Used pipette tips fall into an open bin of clear 3 mm acrylic panels, and this piece closes one end of it between two side walls that stand 94 mm apart and 106 mm high. With the floor's underside as height zero, the 3 mm floor butts against this piece 22 mm short of the side walls' ends; within those 22 mm the bin needs a ledge below the rim, rounded where hands and stray tips pass over it. Someone may lift the bin by the ledge's free edge with 10 N, the contents must stay visible, the bin is washed with detergent, and 300 are needed a year.

Wall and ledge are one strip of 3 mm clear acrylic, laser-cut 94 mm wide to fit between the sides and bent hot over a form. It cements to the other panels with plain butt seams, and there is no joint between wall and ledge. Cutting and bending leave stresses in the acrylic, which cement and detergent can turn into fine cracks, so the bent strip is annealed in an oven at about 80 °C and cooled slowly before it is cemented.

The wall's inner face meets the end of the floor. At the top the strip turns outwards through 90° and ends level with the side walls. The bend has a 12 mm inner radius, four thicknesses, which leaves a smooth 15 mm radius on the side that tips and hands meet. The ledge's top is at 91 mm, 15 mm below the rim.

Lifting with 10 N at the free edge bends the strip at the wall: 10 N x 20.5 mm / (94 x 3²/6 mm³) = 1.5 MPa, even without help from the cemented sides. That is low for acrylic.

CAD program (OpenSCAD, mm):

```openscad
// Bin lip.

$fn = 96;

BIN_W = 100;
BIN_T = 3;
BIN_LIP_Z = 91;
BIN_LIP_L = 22;
BIN_LIP_R = 12;

// Points of an arc about a centre, from angle a to angle b.
function arc(centre, r, a, b, steps = $fn / 4) =
    [for (i = [0 : steps]) let (w = a + (b - a) * i / steps)
        centre + r * [cos(w), sin(w)]];

// The section of a sheet that rises to height h and bends back over length l.
// The radius is that of the inside of the bend.
module folded(l, h, t, radius) {
    centre = [l - t - radius, h - t - radius];
    polygon(concat(
        [[l, 0]],
        arc(centre, radius + t, 0, 90),
        [[0, h], [0, h - t]],
        arc(centre, radius, 90, 0),
        [[l - t, 0]]
    ));
}

module lip() {
    rotate([90, 0, 0])
        linear_extrude(height = BIN_W - 2 * BIN_T, center = true)
            folded(BIN_LIP_L, BIN_LIP_Z, BIN_T, BIN_LIP_R);
}

lip();
```
